- Closes the open top of an upright on the storage rack of a guided vehicle, at 1,660 mm above the floor, where hands pass.
- Upright: aluminium tube, 75 x 40 mm outside, 4 mm wall, outer corners rounded 1 mm. Its top end is cut square.
- The tube's lower end stays open.
- No load but a hand leaning on it.
- Nothing stands on it. The underside of the lift mast's head lies 175 mm above it.
- It is painted together with the upright and should look like one piece with it.
- 120 a year.

A plate welded on flush looks like part of the tube and can't work loose, as a plastic plug can. I cut it by laser from 3 mm 6061, 75 x 40 mm, with the tube's own corner radius of 1 mm. No edge then stands out to catch a sleeve, and the paint runs over the joint once the weld bead is ground flush. Left as the laser cuts it, the plate's upper rim would be sharp just where hands pass, so I round it by 0.5 mm all round. Below that, 2.5 mm of the plate's side stays straight, and the bead is ground flush with it.

The thickness is close to the 4 mm wall, so both sides of the weld heat alike. Over the opening of 67 x 32 mm, 3 mm is far stiffer than a leaning hand asks.

It has no vent hole. The tube is open at its lower end, so hot air escapes there during welding.

CAD program (CadQuery, mm):

```python
"""Upright cap."""

import cadquery as cq

UPRIGHT_SIZE = (75, 40)
CAP_T = 3
RIM_R = 0.5  # hands pass over the upper rim

result = (
    cq.Workplane("XY")
    .rect(*UPRIGHT_SIZE)
    .extrude(CAP_T)
    .edges("|Z")
    .fillet(1)
    .faces(">Z")
    .edges()
    .fillet(RIM_R)
)
```
